A humanoid robot's face is a glossy, tinted polycarbonate visor. It needs a hold at the chin that leaves no mark on its outside and lets it come off for work on the cameras.

- Datum: centre of the head at chin height; z up, face toward -y.
- The visor's wall is 2.4 mm thick. Its outside is a rounded oval, 122 mm wide with its front at y = -83 at z = 22, and 138 mm wide with its front at y = -88 at z = 52.
- The visor's side edges run from y = -41 at z = 18 to y = -42 at z = 42.
- Head plate: 4 mm thick, top at z = 18, with 3.3 mm holes at x = ±26, y = -60, reached from below. The robot's chest lies about 40 mm under the plate there.
- The camera's bracket stands behind y = -48 in the middle, between x = ±30. The camera and a light stand in front of that, between x = ±32, from z = 49 up.
- Load: the visor's weight, and shaking while walking.
- Needed: 150 a year.

Screw bosses moulded on to the visor would show as sink marks on its gloss. A separate bracket, bonded to the inside, avoids them.

It has to follow a double-curved surface, and only 150 a year are needed, so it is printed in PA12 powder without a mould. A band 24 mm high and 2.9 mm thick runs round the chin, 0.1 mm off the visor for the glue. It ends at y = -50, inside the visor's side edges. That gives over 30 cm² of bond, ample for a light shell.

Two lugs, 10 mm wide and 12 mm high, reach back from the band to y = -55 and rest on the head plate. Each has a 2.3 mm pilot hole, 10 mm deep, for a 2.9 × 13 mm thread-forming screw from below. Nine millimetres of the screw enter the nylon, and about seven bite, as its point doesn't. Two screws free the whole visor at the chin, and the bond stays untouched. They take an offset screwdriver, since the chest leaves no room for a straight one.

The part in CadQuery (millimetres):

```python
"""Visor bracket."""

import math
import cadquery as cq

TAPPING_PILOT = 2.3
TAPPING_LENGTH = 13
WALL = 2.4
RIB = 3
GLUE = 0.1
FAR = 400


def section(z, x0, x1, y0, y1, n, count=20):
    points = []
    for k in range(count):
        a = math.radians(128 + k * 360 / count)
        c, s = math.cos(a), math.sin(a)
        r = (abs(c) ** n + abs(s) ** n) ** (-1 / n)
        points.append(cq.Vector((x0 + x1 + (x1 - x0) * r * c) / 2, (y0 + y1 + (y1 - y0) * r * s) / 2, z))
    return cq.Wire.assembleEdges([cq.Edge.makeSpline(points, periodic=True, parameters=list(range(count + 1)))])


def even(rows, count):
    """Rows at even steps, on curves through the given ones that never overshoot them."""
    steps = [math.hypot(b[0] - a[0], max(abs(v - u) for u, v in zip(a[1:5], b[1:5]))) for a, b in zip(rows, rows[1:])]
    rates = [[(v - u) / h for u, v in zip(a, b)] for a, b, h in zip(rows, rows[1:], steps)]
    slopes = [rates[0], *([2 * p * q / (p + q) if p * q > 0 else 0 for p, q in zip(a, b)] for a, b in zip(rates, rates[1:])), rates[-1]]
    out = []
    for i in range(count):
        s, k = i * sum(steps) / (count - 1), 0
        while k < len(steps) - 1 and s > steps[k]:
            s, k = s - steps[k], k + 1
        t, h = s / steps[k], steps[k]
        out.append([(1 + 2 * t) * (1 - t) ** 2 * a + t * (1 - t) ** 2 * h * p + t * t * (3 - 2 * t) * b + t * t * (t - 1) * h * q for a, b, p, q in zip(rows[k], rows[k + 1], slopes[k], slopes[k + 1])])
    return out


def body(rows, wall, count=12):
    """What lies wall deep inside the solid through rows. The room runs out through the bottom end and is closed at the top."""
    rows = even(rows, count)
    inner = []
    for k, row in enumerate(rows):
        a, b = rows[max(k - 1, 0)], rows[min(k + 1, count - 1)]
        slopes = [(b[i] - a[i]) / (b[0] - a[0]) * (1 if i % 2 else -1) for i in range(1, 5)]
        lean = sum(slopes) / 4
        drop = wall * lean / math.hypot(1, lean)
        if k == 0:
            drop = 0.5
        elif k == count - 1:
            drop = wall
        inner.append([row[0] - drop, *(row[i + 1] + (wall * math.hypot(1, m) - m * drop) * (-1 if i % 2 else 1) for i, m in enumerate(slopes)), row[5]])
    return cq.Workplane(obj=cq.Solid.makeLoft([section(*row) for row in inner]))


def centred(*rows):
    """Rows (z, half width, y0, y1, fullness) of a body that is symmetric from side to side."""
    return tuple((z, -half, half, y0, y1, n) for z, half, y0, y1, n in rows)


HEAD_HIGH = 182
HEAD = centred((0, 54, -77, 52, 2.5), (22, 61, -83, 64, 2.55), (52, 69, -88, 80, 2.5), (87, 75, -89, 93, 2.4), (112, 76, -85, 96, 2.3), (137, 70, -75, 89, 2.2), (157, 57, -60, 73, 2.1), (172, 38, -40, 50, 2), (180, 17, -17, 24, 2), (HEAD_HIGH, 5, -3, 9, 2))
HEAD_PLATE_Z, HEAD_PLATE, LUG = 14, 4, (10, 12)  # a lug's width and height
VISOR_SCREWS = [(-26, -60), (26, -60)]

low, (wide, high) = HEAD_PLATE_Z + HEAD_PLATE, LUG

result = (
    cq.Workplane("XY", origin=(0, -FAR, low))
    .box(2 * FAR, FAR - 50, 2 * high, centered=(True, False, False))
    .cut(body(HEAD, WALL + RIB, 18))
)
for x, y in VISOR_SCREWS:
    lug = cq.Workplane("XY", origin=(x, -FAR, low)).box(wide, FAR + y + wide / 2, high, centered=(True, False, False))
    result = result.union(lug)
result = result.intersect(body(HEAD, WALL + GLUE, 18))

# Pilot holes for thread-forming screws, 1 mm past the tip
pilots = (
    cq.Workplane("XY", origin=(0, 0, low))
    .pushPoints(VISOR_SCREWS)
    .circle(TAPPING_PILOT / 2)
    .extrude(TAPPING_LENGTH - HEAD_PLATE + 1)
)
result = result.cut(pilots)
```
